A wound motor stator has nine slots, and each holds the sides of two coils from different phases. This part closes the slot towards the rotor and keeps the two phases apart.
- Lined slot: radius 25.75 to 37.75 mm from the motor axis, 9.7 mm wide at the inner end with rounded corners, and wider outward. Its mouth is 2.5 mm wide.
- Core: 70 mm long, with a 3 mm insulator on each end and coil ends rising 11 mm beyond that.
- Up to 400 V between the phases.
- Winding insulation class F; varnished after assembly.
- It goes in endwise, after winding.
- 180,000 a year.

Both jobs run the full length of the slot, so one constant T section does them. It is sawn to length from PBT-GF30 profile and needs no mould of its own.

The foot is 8.4 mm wide and 0.8 mm thick. It covers the 2.5 mm mouth with almost 3 mm to spare on each side, yet stays clear of the slot's rounded corners. The web, also 0.8 mm, ends 0.3 mm short of the back of the lined slot, so the T is 11.7 mm deep, foot included. At the full 12 mm it would have no play, and a profile slightly over size would jam on its way in. The 0.3 mm gap at the back has to stay narrower than the wire, so that none can cross to the other phase. Keeping foot and web thin leaves the room for copper.

At 90 mm long it stands 10 mm out of each end of the core. That carries it past the 3 mm insulator and 7 mm into the coil ends, where the phases still lie side by side. The varnish then fixes it. How PBT ages at class F heat is to be tested.

The part in build123d (millimetres):

```python
"""Slot wedge."""

from build123d import *

CORE_L = 70
SLOT_IN = 25.5
SLOT_OUT = 38
LINER_T = 0.25
WEDGE_W = 8.4
WEDGE_T = 0.8
WEDGE_PLAY = 0.3  # at the back of the slot, so that the wedge slides in
WEDGE_OUT = 10


def wedge():
    """Its foot closes the slot over the liner's lips, and its web parts the two phases in it."""
    with BuildSketch() as sketch, Locations((SLOT_IN + LINER_T, 0)):
        Rectangle(WEDGE_T, WEDGE_W, align=(Align.MIN, Align.CENTER))
        Rectangle(SLOT_OUT - SLOT_IN - 2 * LINER_T - WEDGE_PLAY, WEDGE_T, align=(Align.MIN, Align.CENTER))
    return sketch.sketch


with BuildPart() as part:
    extrude(wedge(), CORE_L + 2 * WEDGE_OUT)

result = part.part
```
